Inside each foam wing of a small drone, a swept carbon spar meets two straight carbon struts. A connector is needed at both crossings.

- Datum: the point where the two tube axes cross. Both lie in one plane, 35.5 degrees apart.
- At one crossing a 5.8 mm strut runs through and the 6 mm spar ends. At the other the spar runs through and a 5.8 mm strut ends. One shape must serve both, in either wing.
- The tube that ends stops 12 mm from the crossing.
- The through tube is threaded in from its end; the other is laid in.
- Bending of up to 1.4 N·m passes from tube to tube at 4 g.
- The wing is about 29 mm thick here, and the joint is bedded in foam afterwards.
- 4,000 a year.

Bending has to cross from one thin tube to another without crushing either, so the piece must be stiff and hold each tube over a good length. Injection-moulded PA6-GF30 does that and bonds with epoxy.

The through tube gets a closed sleeve, 30 mm long and 8.6 mm across. Its bore starts at 6.06 mm and widens to 6.6 mm for the core's draft; epoxy fills the rest, also round the 5.8 mm strut.

The other tube lies in an open trough, so it needs no second core and can be laid in. The trough reaches 30 mm from the crossing, which leaves 18 mm of bond. As a couple over about 12 mm, 1.4 N·m gives some 117 N on each half of that length, or about 2 MPa on the tube's width. On the trough's open side only the bond resists this, so a bonded sample must prove it.

The trough starts just outside the sleeve's wall, so the sleeve stays whole, and the tube's end clears it by 0.2 mm. Walls are about 1.0 to 1.3 mm.

The part in CadQuery (millimetres):

```python
"""Spar tee."""

import cadquery as cq

SPAR_SWEEP = 35.5
SPAR_D = 6
TEE_D = 8.6
TEE_BACK = 8
TEE_AHEAD = 22
TEE_BRANCH = 30


def tee_bore():
    r = SPAR_D / 2 + 0.03
    return cq.Workplane(obj=cq.Solid.makeCone(
        r, r + 0.28, TEE_BACK + TEE_AHEAD, cq.Vector(TEE_AHEAD, 0, 0), cq.Vector(-1, 0, 0)))


def tee_branch(r, top, length, gap=0):
    """A U of that radius along the tee's branch, starting that gap off the tee's axis."""
    beyond = (
        cq.Workplane("XZ", origin=(0, -gap, 0))
        .rect(4 * length, 4 * length)
        .extrude(-2 * length)
    )
    return (
        cq.Workplane("YZ")
        .moveTo(-r, 0)
        .threePointArc((0, -r), (r, 0))
        .lineTo(r, top)
        .lineTo(-r, top)
        .close()
        .extrude(length)
        .rotate((0, 0, 0), (0, 0, 1), -SPAR_SWEEP)
        .cut(beyond)
    )


def make_spar_tee():
    """One tube runs through its sleeve, the other ends in its trough"""
    trough = tee_branch(SPAR_D / 2 + 0.02, TEE_D, TEE_BRANCH, TEE_D / 2 + 0.05)
    sleeve = (
        cq.Workplane("YZ", origin=(-TEE_BACK, 0, 0))
        .circle(TEE_D / 2)
        .extrude(TEE_BACK + TEE_AHEAD)
    )
    return (
        tee_branch(TEE_D / 2 - 0.1, 2.8, TEE_BRANCH)
        .union(sleeve)
        .cut(tee_bore())
        .cut(trough)
    )


result = make_spar_tee()
```
